- Sets the preload of two taper roller bearings on a 30 mm shaft, by holding their cones apart.
- The cups stand 36.00 mm apart, back to back. Longer than the neutral length leaves play; shorter gives preload.
- Cone fits and the tightened nut take up 0.05 mm of end float.
- Wanted: 0.02 mm of preload. Bearing widths differ from set to set, so each shaft is gauged in a trial build.
- The cones' facing ends run from 30 to 35.5 mm diameter.
- A fixed ring with a 47 mm bore surrounds the spacer.
- The lock nut presses the stack with about 10 kN.
- Runs in gear oil at up to 1,000 rpm.
- Quantity: 600 a year, two in each pump.

The length is the whole job, and it can't be known before the bearings are. The nominal length is 36.00 + 0.05 − 0.02 = 36.03 mm. I have the ring turned 0.8 mm longer, so that the trial build has play to gauge, and then ground on its ends to suit its own shaft.

That calls for the plainest shape: a ring with two flat, parallel ends and nothing that grinding could spoil. The bore is 30.2 mm, which slides over the shaft without steering the cones. The outside is 37 mm, so it covers the cones' ends fully and clears the fixed ring by 5 mm.

On the cones' 273 mm² of end face, 10 kN is 37 MPa, light work for C45. The oil keeps it from rusting.

The model, in build123d:

```python
"""Cone spacer. Ground PRELOAD shorter than leaves no end float, with its own two cones on their shaft and the nut tight."""

from build123d import *

BEARING_D = 30
SPACER_L = 36
PRELOAD, TAKE_UP = 0.02, 0.05  # of the bearings as mounted; the end float that the cones' fits and the tight nut take up
CONE_SPACER_L = SPACER_L + TAKE_UP - PRELOAD
CONE_SPACER_BORE = BEARING_D + 0.2
COLLAR_D = 37


def turned(*points):
    """A half section of (diameter, z) points, revolved about z."""
    with BuildPart() as part:
        with BuildSketch(Plane.XZ):
            Polygon(*[(d / 2, z) for d, z in points], align=None)
        revolve(axis=Axis.Z)
    return part.part


bore = CONE_SPACER_BORE
outside = COLLAR_D
z0 = 0
z1 = CONE_SPACER_L

result = turned((bore, z0), (outside, z0), (outside, z1), (bore, z1))
```
